Each outdoor electrical box is delivered with a key for its door lock. An electrician pushes it in, gives it a quarter turn by hand and pulls it out again.

Measure from the front face of the lock's head, which is 26 mm across. A round recess goes 7 mm deep, 14.7 mm wide at its mouth and 14.2 mm at its floor. From the floor rises the standard 8 mm triangle: 8 mm from a side to the opposite rounded corner, corner radius 1 mm, height 6 mm. Its sides taper 1.5 degrees towards the tip.

Design for a torque of 1.5 N m, applied with bare fingers and without any tool. The key gets wet and is carried loose with other tools. There is money for a small tool, and we need 4,000 keys a year.

A blind triangular socket cannot be drilled, but a core in a die forms it directly. The key is therefore one zinc die casting, chrome plated against wet and wear, with its parting between bow and barrel.

The socket has 0.15 mm of play on each side of the triangle and is 10 mm deep, so the 6 mm triangle never touches its bottom. Its sides taper by 1.8 degrees to release the core.

The barrel is 14 mm at the bow and tapers to 13.6 mm at the tip, which enters the recess with about 0.3 mm to spare all round. At the socket's corners 1.6 mm of wall is left there. The barrel is 12.5 mm long, so the bow stays 12.5 - 7 = 5.5 mm in front of the lock's face.

The bow is a flat bar 44 mm wide, 3 mm thick and 10 mm high. At 1.5 N m the fingers push with 1.5/0.044 = 34 N at each end.

The part in CadQuery (millimetres):

```python
"""Key. z = 0 is the barrel's tip, on the recess floor 7 mm behind the lock's front face; z points into the lock."""

import math

import cadquery as cq

RECESS_D = 14
TRIANGLE_R = 6
KEY_BARREL, KEY_BOW = 12.5, (44, 3, 10)


def key_triangle(play):
    r = TRIANGLE_R + 2 * play
    corners = [
        (r * math.cos(math.radians(a)), r * math.sin(math.radians(a)))
        for a in (0, 120, 240)
    ]
    return cq.Sketch().polygon(corners + corners[:1]).vertices().fillet(1 + play)


bow = (
    cq.Workplane("XY", origin=(0, 0, -KEY_BARREL))
    .placeSketch(cq.Sketch().rect(*KEY_BOW[:2]).vertices().fillet(1.2))
    .extrude(-KEY_BOW[2], taper=1.5)
    .faces("<Z")
    .edges()
    .fillet(0.8)
)
barrel = (
    cq.Workplane("XY", origin=(0, 0, -KEY_BARREL))
    .circle(RECESS_D / 2)
    .extrude(KEY_BARREL, taper=1)
)
socket = (
    cq.Workplane("XY")
    .placeSketch(key_triangle(0.15))
    .extrude(2.5 - KEY_BARREL, taper=1.8)
)

result = bow.union(barrel).cut(socket)
```
